- Carries the force of an air cylinder's piston out to a guided load.
- Datum: the rod's shoulder at the piston end, z = 0, load toward +z.
- Toward -z it carries a flange 3 mm thick with a 9.2 mm hole, then a piston 20 mm long with a 9 mm bore. A pilot fills the piston's last 3 mm. An O-ring of 9 x 1.5 mm in the piston's mouth, z -5 to -3, seals on the rod.
- An M6 bolt from that end reaches z -8.5 and clamps the stack with 5,000 N.
- Running face: bronze bush of 12.02 mm bore and a polyurethane lip seal, which is fitted over the load end with a greased sleeve on the thread.
- Load end: shoulder at z 510.4, then M10 x 1.25, 22 mm long; spanner flats 10 mm across. The load's clevis screws on and is locked with a thin nut.
- Push 804 N, taken as pinned over 1,047 mm. No side load.
- Damp air and oil mist; 2,000 a year.

Buckling decides first: π² × 210,000 × 1,008 / 1,047² = 1,900 N for a 12 mm steel rod, 2.4 times the push. I use C45 bar sold hard chromed and polished to 12 f7. Its running face stays as bought, and only the ends are turned and milled.

The piston end steps down to 8.96 mm for 19 mm, which stops 1 mm short of the pilot, so the stack clamps on its faces. It is tapped M6. Round the thread 35 mm² of steel remains, so the bolt's 5,000 N gives 144 MPa.

At the load end everything must pass the seal's lips. The shoulder therefore has a 20° lead-in, and the flats run out in 30° ramps. An 8.2 mm relief lets the thread finish before the shoulder. The flats leave the shoulder narrow, about 7 mm² round an 11 mm hole. A nut tightened to only 10 Nm would press a plate onto it with 5,000 N, or about 700 MPa, and crush it. The load's clevis must therefore be held on the thread by its lock nut, never clamped against the shoulder.

The model, in CadQuery:

```python
"""Piston rod. The shoulder for the piston is z = 0."""

from math import radians, tan
import cadquery as cq

STROKE = 450
OVERTRAVEL = 0.8  # the stroke's tolerance is +2/-0 (ISO 15552), so the stops stand this much further apart
BODY_LENGTH = 94 + STROKE  # ISO 15552 L8
SMALL_EDGE = 0.3
LEAD_ANGLE = 20  # of the lead-ins at both ends
LEAD_SLOPE = tan(radians(LEAD_ANGLE))
DRILL_POINT = 140
CAP_LENGTH = 30.5
SPIGOT_LENGTH = 5 - OVERTRAVEL / 2
SPIGOT_Z = CAP_LENGTH + SPIGOT_LENGTH
M6 = 6
M6_CORE = 5
PISTON_BORE = 9
END_LAND, LAND = 1.5, 1
SEAL_GROOVE_WIDTH = 3.5
MAGNET_GROOVE_WIDTH = 3
WEAR_GROOVE_WIDTH = 4
WEAR_Z = END_LAND + SEAL_GROOVE_WIDTH + LAND
MAGNET_Z = WEAR_Z + WEAR_GROOVE_WIDTH + LAND
FRONT_SEAL_Z = MAGNET_Z + MAGNET_GROOVE_WIDTH + LAND
PISTON_LENGTH = FRONT_SEAL_Z + SEAL_GROOVE_WIDTH + END_LAND
JOURNAL_D = PISTON_BORE - 0.04  # of the rod in the piston
SLEEVE_FLANGE = 3
SPEAR_PILOT = 3
BUMPER_THICKNESS = 1.5
ROD_SIZE = 12
ROD_D = ROD_SIZE - 0.03  # over the chrome: piston rod bar 12 f7, sold hard chromed 20 um and polished to Ra 0.2
ROD_THREAD = 10
ROD_THREAD_LENGTH = 22
ROD_OUT = 26
RELIEF_D, RELIEF_WIDTH, TIP_CHAMFER, JOURNAL_LEAD = 8.2, 2.5, 1, 1.5  # relief and lead-in
SHOULDER_D = 11.6  # of the face at the load end, where the lead-in starts
SHOULDER_LEAD = (ROD_D - SHOULDER_D) / 2 / LEAD_SLOPE
FLATS, FLATS_LENGTH, FLATS_RAMP_ANGLE = 10, 6, 30  # ISO 15552 SW
JOURNAL_LENGTH = SLEEVE_FLANGE + PISTON_LENGTH - SPEAR_PILOT - 1
ROD_TAP_DEPTH, ROD_CORE_DEPTH = 14, 17
PISTON_X = SPIGOT_Z + BUMPER_THICKNESS
PISTON_FRONT_X = PISTON_X + PISTON_LENGTH
ROD_X = PISTON_FRONT_X + SLEEVE_FLANGE
ROD_LENGTH = BODY_LENGTH + ROD_OUT - ROD_X  # between its shoulders
ROD_TIP = ROD_LENGTH + ROD_THREAD_LENGTH


def point_of(d):
    """Height of a drill's point."""
    return d / 2 / tan(radians(DRILL_POINT / 2))


def turned(*points):
    """Solid turned about the z axis, from (diameter, height) points."""
    section = cq.Workplane("XZ").polyline([(d / 2, h) for d, h in points]).close()
    return section.revolve(360, (0, 0, 0), (0, 1, 0))


def blind_thread(face, way, thread_depth, core_depth):
    """Countersunk, blind M6 hole that runs from z = face the given way."""
    steps = [(0, 0), (M6 + 2 * SMALL_EDGE, 0), (M6, SMALL_EDGE), (M6, thread_depth), (M6_CORE, thread_depth),
             (M6_CORE, core_depth), (0, core_depth + point_of(M6_CORE))]
    return turned(*[(d, face + way * depth) for d, depth in steps])


relief_end = ROD_LENGTH + RELIEF_WIDTH
rod = turned(
    (0, -JOURNAL_LENGTH), (JOURNAL_D - 2 * JOURNAL_LEAD * LEAD_SLOPE, -JOURNAL_LENGTH), (JOURNAL_D, JOURNAL_LEAD - JOURNAL_LENGTH),
    (JOURNAL_D, 0), (ROD_D - 2 * SMALL_EDGE, 0), (ROD_D, SMALL_EDGE), (ROD_D, ROD_LENGTH - SHOULDER_LEAD),
    (SHOULDER_D, ROD_LENGTH), (RELIEF_D, ROD_LENGTH), (RELIEF_D, relief_end), (ROD_THREAD, relief_end),
    (ROD_THREAD, ROD_TIP - TIP_CHAMFER), (ROD_THREAD - 2 * TIP_CHAMFER, ROD_TIP), (0, ROD_TIP))

# Spanner flats; each runs out in a ramp that lifts the seal's lips onto the rod
foot, ramp = ROD_LENGTH - FLATS_LENGTH, (ROD_SIZE - FLATS / 2) / tan(radians(FLATS_RAMP_ANGLE))
flat = (
    cq.Workplane("YZ")
    .polyline([(FLATS / 2, foot), (ROD_SIZE, foot - ramp), (ROD_SIZE, ROD_LENGTH), (FLATS / 2, ROD_LENGTH)])
    .close()
    .extrude(ROD_SIZE / 2, both=True)
)
rod = rod.cut(flat).cut(flat.mirror("XZ"))

rod = rod.cut(blind_thread(-JOURNAL_LENGTH, 1, ROD_TAP_DEPTH, ROD_CORE_DEPTH))

result = rod
```
